- Intermediate shaft in an oil-splashed crane gearbox: it takes torque from a pressed-on gear and drives the output gear.
- Stations in mm from the gearbox's mounting face, outward.
- Needle bearing 12 x 16 x 10 at -2.2 to 7.8, without inner ring; a thrust washer follows, to 9.5.
- Output gear: 32 teeth, module 1.75, profile shift -0.4, at 10.5 to 36.5, centre distance 39.375; reduction 32:13.
- Gear to be carried: bore 18, 15 wide, from 37.5, key 6 x 6 x 14.
- Ball bearing 6200 (10 x 30 x 9) at 66.5 to 75.5.
- In the way: a gear 63.4 across at 53.5 to 64.5, on a parallel axis 38.125 off.
- 177 rpm, 18 N m, peak 43. At the peak the ball bearing carries about 1.6 kN.
- Yearly number: 1,500.

The shaft has to carry one gear, be the pinion for another and slip past a third.

The pinion is cut from the shaft itself: 13 teeth of module 1.75, 27 mm long for a 26 mm gear. A profile shift of 0.4 is more than the 4/17 = 0.24 that keeps the hob from undercutting them. Their roots lie at 19.8 mm, above the 18 mm gear seat, so the hob runs out freely and the teeth's ends serve as the gear's shoulder. The seat is 0.03 mm oversize for a press fit, with a keyway behind it.

Beyond the seat the third gear's teeth come within 38.1 - 31.7 = 6.4 mm of the axis. The shaft is therefore 12 mm thick there and clears them by 0.4 mm. At the peak this length bends with 1,600 x 18.5 / 170 = 174 MPa.

Needles run directly on the other end. Race and teeth both need a hard skin, so I use 16MnCr5: turned, hobbed, case hardened and ground on its seats. A 0.5 mm gap to the washer leaves end float.

CAD program (CadQuery, mm):

```python
"""Second layshaft. At the peak torque its needle cup carries 2.9 kN of 6.4, and its ball bearing 1.6 of 2.4"""

import math
import cadquery as cq

PRESS = 0.03
TIGHT = 0.01
END_FLOAT = 0.5  # behind a shaft's free bearing
EDGE = 0.5  # the usual chamfer
RELIEF, RELIEF_W = 0.4, 1.3  # for the grinding wheel at a shoulder: off the diameter, and its width
B6200 = (10, 30, 9)
HK1210 = (12, 16, 10)
LAY_WASHER = (12.2, 24, 1.5)
SECOND_KEY = (6, 6, 14, 3.5, 2.8)
COVER_T = 8
LAY_BEARING_AT = 66.5
LAY_END_AT = -2
LAY_SHOULDER_AT = COVER_T + LAY_WASHER[2] + END_FLOAT
STAGE_3 = (1.75, 13, 32, 0.4)
PINION_BACKLASH, WHEEL_BACKLASH = 0.02, 0.1  # the pinions' tips stay 0.4 modules wide
OUTPUT_GEAR_AT = 10.5
SECOND_GEAR_AT = 37.5
SECOND_GEAR_W = 15
SECOND_SEAT_D = 18
LAY_BODY_D = 12


def polar(r, degrees):
    return r * math.cos(math.radians(degrees)), r * math.sin(math.radians(degrees))


def spans(start, *steps):
    """A shaft from z = start, by steps (diameter, end) or, for a cone, (diameter, end, diameter there), as the two corners (r, z) of each step."""
    return [((d / 2, z), ((cone or [d])[0] / 2, end)) for z, (d, end, *cone) in zip((start, *(step[1] for step in steps)), steps)]


def stepped(start, *steps, lead=EDGE):
    """The half section of a solid shaft, chamfered at both ends; a negative lead flares the ends of a bore."""
    (first, _), *corners, (last, end) = dict.fromkeys(corner for span in spans(start, *steps) for corner in span)
    points = [(0, start), (first - lead, start), (first, start + abs(lead)), *corners, (last, end - abs(lead)), (last - lead, end), (0, end)]
    return cq.Workplane("XZ").polyline(points).close()


def seat_to(d, shoulder):
    """The steps of a ground seat that ends at a shoulder."""
    return (d, shoulder - RELIEF_W), (d - RELIEF, shoulder)


def seat_from(shoulder, d, end):
    return (d - RELIEF, shoulder + RELIEF_W), (d, end)


def teeth(stage, pinion):
    """Module, number, shift and backlash of a stage's pinion or wheel."""
    return (stage[0], stage[1], stage[3], PINION_BACKLASH) if pinion else (stage[0], stage[2], -stage[3], WHEEL_BACKLASH)


def tip_d(stage, pinion):
    module, count, shift, _ = teeth(stage, pinion)
    return module * (count + 2 + 2 * shift)


def tooth_gaps(stage, pinion, height, beyond=0.1):
    """The gaps of involute teeth, 20 degrees, with a tooth on +x; their flanks run so many modules beyond the tips."""
    (module, count, shift, backlash), angle = teeth(stage, pinion), math.radians(20)
    pitch = module * count / 2
    base, root, top = pitch * math.cos(angle), pitch + module * (shift - 1.25), tip_d(stage, pinion) / 2 + beyond * module
    thick, foot = module * (math.pi / 2 + 2 * shift * math.tan(angle)) - backlash, max(base, root)

    def flank(r):
        roll = math.acos(min(base / r, 1))
        return polar(r, 180 / count - math.degrees(thick / (2 * pitch) + math.tan(angle) - angle - math.tan(roll) + roll))

    gap = (
        cq.Workplane("XY")
        .polyline([(root, 0), *map(flank, sorted({root, foot}))])
        .threePointArc(flank((2 * foot + top) / 3), flank(top))
        .lineTo(top + module, 0)
        .mirrorX()
        .extrude(height)
        .val()
    )
    return cq.Workplane("XY").polarArray(0, 180 / count, 360, count).eachpoint(lambda loc: gap.moved(loc))


def key_plane(d, key, z):
    """The floor of a shaft's keyway, on its +x side."""
    return cq.Plane(origin=(d / 2 - key[3], 0, z), xDir=(0, 0, 1), normal=(1, 0, 0))


def keyseat(d, key, z):
    return cq.Workplane(key_plane(d, key, z)).slot2D(key[2], key[0]).extrude(key[1])


def second_layshaft_steps():
    seat, end = SECOND_SEAT_D + PRESS, SECOND_GEAR_AT + SECOND_GEAR_W
    return (LAY_END_AT, *seat_to(HK1210[0], LAY_SHOULDER_AT), (SECOND_SEAT_D, OUTPUT_GEAR_AT), (tip_d(STAGE_3, True), SECOND_GEAR_AT), *seat_from(SECOND_GEAR_AT, seat, end - EDGE),
            (seat, end, seat - EDGE), (LAY_BODY_D, LAY_BEARING_AT), *seat_from(LAY_BEARING_AT, B6200[0] + TIGHT, LAY_BEARING_AT + B6200[2]))


result = (
    stepped(*second_layshaft_steps())
    .revolve(360, (0, 0), (0, 1))
    .cut(tooth_gaps(STAGE_3, True, SECOND_GEAR_AT))
    .cut(keyseat(SECOND_SEAT_D, SECOND_KEY, SECOND_GEAR_AT + SECOND_GEAR_W / 2))
)
```
